Your part sets and keeps the slip torque of a robot joint's brake. It sits on the motor shaft and compresses a wave spring that clamps the brake's rings.

The shaft has an M32 × 1 thread, 8.5 mm long. A slot 3 mm wide and 1.75 mm deep, which keys the brake's spacers to the shaft, runs through the whole thread. The spring is 7 mm long when free and gives 360 N at 3 mm, which corresponds to 4.7 N m of slip torque. It bears on a ring-shaped area between 33 and 41 mm across. Set to that length, the spring leaves 6.5 mm along the shaft before an encoder ring. Nothing else stands within a radius of 34 mm.

A fitter turns the part while measuring the torque, then locks it; it must be adjustable again after wear. It spins at up to 2020 rpm and may not creep. Build 8,000 a year.

A ring nut does both jobs. The spring's rate is 360/4 = 90 N/mm, so one turn of the 1 mm thread changes the slip torque by about 1.2 N m, and a quarter turn by 0.3 N m. That is fine enough to set by hand.

The ring is 6 mm high, which gives over five full threads and leaves 0.5 mm to the encoder ring: half a turn for backing off. It is 43 mm across, so its face covers the spring's whole width.

Two 3 mm holes, opposite each other in the rim and 3 mm deep, take a pin spanner. A radial M3 hole between them takes a set screw that locks the ring where it is set. The screw has a brass tip, which spares the shaft's thread, so that the ring still turns after wear. If the tip comes over the shaft's slot, the fitter turns the ring up to 11° aside, which changes the slip torque by less than 0.04 N m. The 5.5 mm wall holds a 5 mm screw without it standing out while the shaft spins.

I turn it from 7075-T6 tube: light on a fast shaft, and strong enough for the small M3 thread.

The part in build123d (millimetres):

```python
"""Large locking ring."""

from functools import cache
from math import radians, tan
from build123d import *

WRIST_LENGTH = 119.85  # wrist 1 to wrist 3
WALL = 4
SLIDE_T, BAND_T = 1, 1.5
FLANK = 30
PILOT = 2
DECK_T = 6
HUB_H = 4
STAR_T = 2
SHIM_T = 0.8
LINING_T = 1.2
WAVE_H = 3
LOCK_H = 6
CODE_T = 2
SPANNER_D = 3
SPANNER_DEPTH = 3
LOCK_PITCH = 1
LOCK_PLAY = 0.5
ROD_OFFSET = 2.2
POST = 25
BOARD_T = 1.6
PLATE_T = 2
TRANSISTOR, WRIST_TRANSISTOR = (6, 5, 0.75), (3.3, 3.3, 1)
PAD_GAP = 1.15
BUS_PLUG = (5.2, 10.2, 18)
WRIST_PLUG = (5.3, 9.7, 17.6)
MOTOR_PLUG, WRIST_MOTOR_PLUG = (8.2, 21, 18), (5.6, 12, 14)  # MR60 and MR30
SIZES = dict(
    name=("Large", "Medium", "Small"),
    r=(75, 59, 45),  # housing
    out=(81, 62, 53),  # output end to the port's axis
    side=(80, 62, None),  # joint's axis to the port's shoulder; the wrist's length sets the small one
    crotch=(5, 3, 4),  # blend between barrel and port
    band=(14, 12, 9),
    rim=(53, 38, 32),  # port's axis to the middle of the sloping rim
    slope=(18, 22, 20),
    crown=(89, 72, 72),  # port's axis to the top of the cap
    crown_slope=(1, 4, 2),
    cap_screws=(6, 4, 3),
    cap_screw_r=(60, 46, 33.5),
    lip_r=(60, 46, 35),  # coupling
    neck_r=(56, 42.5, 32.5),
    port_r=(51, 38.5, 29),
    lip=(2.5, 2, 1.5),  # half the width of both lips
    mesh=(0.9, 0.7, 0.5),  # a third of a pocket's depth
    teeth=(16, 16, 12),
    lip_pin=((2.5, 14), (2, 12), (1.5, 10)),  # spring pin in the wide tooth
    neck_fillet=(1, 1, 0.75),
    throat_r=(45, 34, 29),  # bore under a casting's neck; it opens to the port's bore at the lip
    port_wall=(8, 6, 4),  # carries the neck
    brow=(7, 5, 0),  # added to that wall beyond the bulkhead, where the barrel doesn't back it
    clamp_screw=((6, 20), (5, 16), (3, 12)),
    clamp_screw_r=(66.5, 51.5, 39),
    rib=((72, 56), (60, 47), (8, 25)),  # between gear barrel and port: width and height
    rib_fillet=(3, 2, 0),  # at its top edges and its root
    gear=(32, 25, 20),  # catalogue size
    gear_r=(71, 55, 41),
    pitch_r=(40.6, 31.8, 25.4),
    race_r=(54, 42, 31.5),
    roller=(6, 5, 3.5),
    gear_screw=((5, 45), (4, 35), (3, 30)),
    gear_screw_r=(66, 51, 37.5),
    flange_screw=((6, 16), (5, 12), (4, 10)),
    flange_screw_r=(42, 31, 23.5),
    gear_at=(6, 4, 3),  # face of the output ring
    ring_at=(12, 10, 9),  # face of the outer ring
    wave_at=(20, 16, 14),
    wave_w=(13, 10, 9.5),
    brim_at=(42, 32, 29),  # flexspline's brim
    brim_t=(3, 2.5, 2),
    brim_r=(56, 44, 32),  # inner edge of its clamped rim
    cord=(1.5, 1.5, 1),  # O-rings on both faces of that rim, inside the screws
    shield_t=(3, 3, 3),  # seal plate
    bulkhead_t=(11, 9, 7),
    reader_inset=(0, 0, 0.3),  # hole for the encoder's plug, inside the gear's bolt circle: it clears the gear bore
    stator_r=(57.5, 42.5, 30),
    rotor_r=(35, 26, 18),
    stack=(26, 19, 14),
    end_turns=(9, 4.5, 5),
    deck=(109, 75, 70),  # top of the rear wall
    bearing=("6807", "6805", "6804"),
    journal_r=(17.5, 12.5, 10),
    nose=(4.2, 3.2, 3),  # shaft beyond its locating bearing
    land_r=(22.5, 16, 14),  # under the shaft seal
    seal_r=(27.5, 21, 17.5),
    bore_r=(12.5, 8.5, 7),  # hollow shaft
    brake_r=(16, 11, 9),  # under the brake stack
    guide_r=(11, 7.5, 6.5),
    pin_r=(40, 31, 25.5),  # brake pin from the axis
    pin_angle=(180, 180, 120),
    star_arm=(9, 8, 7),  # at the root
    spring_t=(0.7, 0.5, 0.25),  # brake's wave spring
    spring_free=(7, 5.5, 6),  # 0.1 of wear on each friction ring costs 8% of the force at most
    # The stars are set to slip at 4.7, 2.2 and 0.5 N m. Worn, and at a friction of 0.3, they hold 1.5 times what arm and payload ask;
    # new, and with the gear's losses added, they slip under its momentary peak.
    spring_force=(360, 230, 60),  # N
    post_r=(50, 37, 29),
    post_turn=(0, 0, 14),  # from a standoff to its cap screw
    upper_post=(19, 16, 12),
    board_r=(64, 49, 36),
    board_flat=(0, 0, 2.5),  # lets the port's plugs pass the board
    plug_angle=(300, 270, 240),  # motor connector
    motor_plug=(MOTOR_PLUG, MOTOR_PLUG, WRIST_MOTOR_PLUG),  # at a crawl one pin carries the crest of the rated current: 25, 20 and 6 A
    motor_plug_r=(48, 36, 27.7),
    motor_pin=(2.9, 2.9, 1.9),  # its holes in the board
    motor_pitch=(6, 6, 3.5),
    lead_slot=((26, 10), (26, 10), (16, 8)),  # passes that plug through the rear wall
    lead_r=(50, 35, 24),
    thermistor_turn=(14, 23, 38),  # from the socket of the winding's thermistor to the motor connector
    bridge_r=(40.5, 28.5, 23.5),  # row of six transistors under the board
    bridge_pitch=(7, 6.2, 4.6),
    transistor=(TRANSISTOR, TRANSISTOR, WRIST_TRANSISTOR),  # at rated torque the bridges lose 7, 5 and 1.7 W
    pad_w=(7, 7, 3.5),
    block_l=(42, 42, 28),  # heat block; transistors, pad and block pass the heat on at 3, 3 and 9 K/W
    block_step=(19.5, 19.5, 16.5),  # seat of its screws
    block_screw=((3, 25), (3, 25), (2, 20)),
    block_pitch=(34, 34, 20),
    block_hole=(DECK_T, DECK_T, 5),  # depth of their holes in the rear wall
    notch_w=(20, 20, 12),  # way of the leads
    notch_h=(POST, POST, 12),  # up the whole block, or an arch in its foot
    shaft_plug_r=(28, 21, 17.5),  # sockets of the wires from the shaft
    data_angle=(13, 17, 20),  # between those two sockets
    bus_plugs=((BUS_PLUG, BUS_PLUG), (WRIST_PLUG, BUS_PLUG), (WRIST_PLUG, WRIST_PLUG)),  # toward the shaft, toward the port
    lead_d=(2.9, 2.4, 1.4),  # motor leads in thin ETFE
    lead_awg=(12, 14, 20),  # 3.3, 2.1 and 0.6 mm2: 10 A a mm2 at most
    motor_torque=(6, 2, 0.6),  # lasting, N m; the large joint reaches its peak with 4.7, and its board allows no more
    motor_constant=(0.16, 0.1, 0.1),  # N m for each ampere of a phase's crest
    motor_ohms=(0.12, 0.15, 0.9),  # between two leads (elbow: 12 turns of 1.2 mm wire a tooth); peak torque at top speed then takes 43 V at most
    motor_amps=(30, 22, 8),  # crest at the joint's peak torque
    gear_torque=((281, 433, 841), (140, 204, 369), (64, 107, 191)),  # the reducer's limits for mean, repeated peak and momentary torque, N m
    rated=(280, 140, 42),  # at the output, N m; the gear passes 70%
    peak=(330, 150, 56),
    speed=(120, 180, 180),  # degrees a second
)


class Size:
    """One column of SIZES, and the sizes that follow from it."""

    def __init__(self, column):
        vars(self).update({key: values[column] for key, values in SIZES.items()})
        self.side = self.side or round(WRIST_LENGTH - self.out - SLIDE_T - self.band, 2)
        self.half = self.band / 2
        self.seam = SLIDE_T + self.half  # output end to the middle of its coupling
        self.root = self.lip + (self.lip_r - self.neck_r) * tan(radians(FLANK))
        self.clamp_r, self.lip_pin_r = self.r - BAND_T, (self.port_r + self.neck_r) / 2
        self.bearing_r = self.journal_r + 6
        self.wave_r, self.yoke_r = self.journal_r + 1.5, self.land_r - 1
        self.shim_r, self.slot_r = self.brake_r + 5.5, (self.brake_r + self.bore_r) / 2
        self.front_at = self.gear_at + PILOT
        self.nose_at, self.gland_r = self.front_at - self.nose, self.brim_r + 1
        self.guide_seat_r, self.hub_r = self.guide_r - 0.1, self.guide_r + 2.5
        self.tips, self.hub_top = -1.2 * self.mesh, self.seam + self.nose_at - 0.5  # from the middle of the coupling
        self.guide_seat = self.hub_top - self.tips
        self.race_at = (self.ring_at + self.brim_at) / 2 + 2
        self.shield_at = self.brim_at + self.brim_t
        self.bulkhead = self.shield_at + self.shield_t
        self.reader_hole_r = self.gear_screw_r - self.reader_inset
        self.rear_at = self.deck - DECK_T
        self.stack_at = self.rear_at - 2 - self.end_turns - self.stack
        self.brake_at = self.deck + HUB_H + 0.5
        self.star_at = self.brake_at + SHIM_T + LINING_T
        self.lock_at = self.star_at + STAR_T + LINING_T + SHIM_T + WAVE_H
        self.thread_at, self.code_at = self.lock_at - 2 * LOCK_PITCH, self.lock_at + LOCK_H + LOCK_PLAY
        self.code_r, self.shaft_end = self.brake_r - 1, self.code_at + CODE_T
        self.solenoid_r = self.pin_r + ROD_OFFSET
        self.board_at = self.deck + POST
        self.board_top = self.board_at + BOARD_T
        self.plate_at = self.board_top + self.upper_post
        self.plate_top = self.plate_at + PLATE_T
        self.screw_start = 180 / self.cap_screws
        self.post_start = self.screw_start - self.post_turn
        self.block_inner, self.block_h = self.pin_r + 1, POST - self.transistor[2] - PAD_GAP
        self.block_outer, self.arched = max(self.lead_r, self.block_inner) + 5, self.notch_h < self.block_h
        self.block_screw_r, self.notch_r = (self.block_inner + self.block_outer) / 2, self.lead_r - 1 + self.notch_w / 2
        self.rise_r = self.r - WALL - 2.5  # wires past the board's edge
        self.port_plug_r = self.rise_r - (16 if self.bus_plugs[1] is BUS_PLUG else 12)
        self.signal_plug_r = self.gear_screw_r - 9


LARGE = Size(0)


def half_section(corners):
    """Half section of a round piece from corners (r, z), (r, z, chamfer) or (r, z, 0, radius)."""
    with BuildSketch(Plane.XZ) as section:
        Polygon(*[corner[:2] for corner in corners], align=None)
        for r, z, *edge in corners:
            if edge:
                vertex = section.vertices().sort_by_distance((r, z))[0]
                chamfer(vertex, edge[0]) if edge[0] else fillet(vertex, edge[1])
    return section.sketch


def locking_ring_section(j, thread=0):
    """The bore is smaller by the depth of the thread before that is cut."""
    bore = j.brake_r - thread
    return half_section([(bore, 0, 0.3 + thread), (j.shim_r, 0, 0.3), (j.shim_r, LOCK_H, 0.3), (bore, LOCK_H, 0.3 + thread)])


@cache
def make_locking_ring(j):
    """Ring nut: a pin spanner turns it until the star slips at its set torque, and a set screw keeps it there. It can go half a turn back and three quarters on."""
    with BuildPart() as ring:
        revolve(locking_ring_section(j), Axis.Z)
        with BuildSketch(Plane.YZ):
            with Locations((0, LOCK_H / 2)):
                Circle(1.5)
        extrude(amount=-j.shim_r, mode=Mode.SUBTRACT)
        with Locations((0, 0, LOCK_H / 2)):
            with PolarLocations(j.shim_r, 2, 90):
                Cylinder(SPANNER_D / 2, 2 * SPANNER_DEPTH, rotation=(0, 90, 0), mode=Mode.SUBTRACT)
    return ring.part


result = make_locking_ring(LARGE)
```
